A counterbalance rod hooks on to a robot's link arm by this pin. Depths in mm from the outer face of the arm's fork.
- Fork: a bore of 45 goes through the outer cheek (0 to 30), across a 50 slot, and on into the inner cheek, where it ends blind at 104.
- The outer face has four M8 threads on radius 33, at 45° to the axes. Room over it is 116 in diameter.
- In the slot the rod's eye turns on a lined bush, 45 × 50 × 40, centred at 55.
- Pull: 48 kN in work, 66 kN at worst, always across the pin. The eye swings as the arm leans.
- The pin must not turn or creep out, yet site fitters must be able to draw it from the outer side, since the far end is closed.
- Wet ore dust; one per arm, 100 a year.

Held in both cheeks, the pin is a short beam. Taking the load at the bush's middle and the supports at the cheeks' middles, 66 kN bends it with 1.26 kN m: 141 MPa at 45 mm diameter. 42CrMo4 carries that with a good margin. At 48 kN the bush sees 27 MPa.

- The shank is 103 mm long, so it reaches 23 mm into the inner cheek and stays 1 mm off the bore's end.
- It is ground to 44.96 mm: it slides in by hand, and the bush runs on the same surface.
- A flange of 84 × 10 mm, turned in one piece with it, takes the four M8 screws. They stop it turning and creeping and carry none of the pull.
- An M12 thread in the middle of the flange takes a puller.
- The tip is chamfered, to find the inner cheek across the slot.

The model, in CadQuery:

```python
"""Crank pin. It lies in both cheeks of the link arm's fork, and its flange is screwed to the outer one."""

import cadquery as cq

PIN_D = 45
PIN_DEPTH = 104
PIN_PLAY = 0.04
PIN_HEAD = 10
SCREW_D = 9
SCREW_RING_R = 33
PULLER_D = 12
PULLER_DEPTH = 18
PULLER_PITCH = 1.75
PULLER_TAP_DRILL = 10.2

r, tip = (PIN_D - PIN_PLAY) / 2, 1 - PIN_DEPTH

pin = (
    cq.Workplane("XZ")
    .polyline([
        (0, tip), (PIN_D / 2 - 1, tip), (r, tip + 2), (r, 0),
        (42, 0), (42, PIN_HEAD - 1), (41, PIN_HEAD), (0, PIN_HEAD),
    ])
    .close()
    .revolve(360, (0, 0), (0, 1))
)

# screws
pin = (
    pin.faces(">Z").workplane(origin=(0, 0, PIN_HEAD))
    .polarArray(SCREW_RING_R, 45, 360, 4)
    .hole(SCREW_D)
)

# puller
pin = (
    pin.faces(">Z").workplane(origin=(0, 0, PIN_HEAD))
    .hole(PULLER_TAP_DRILL, PULLER_DEPTH + 3 * PULLER_PITCH)
    .faces(">Z").workplane(origin=(0, 0, PIN_HEAD))
    .hole(PULLER_D, PULLER_DEPTH)
)

result = pin
```
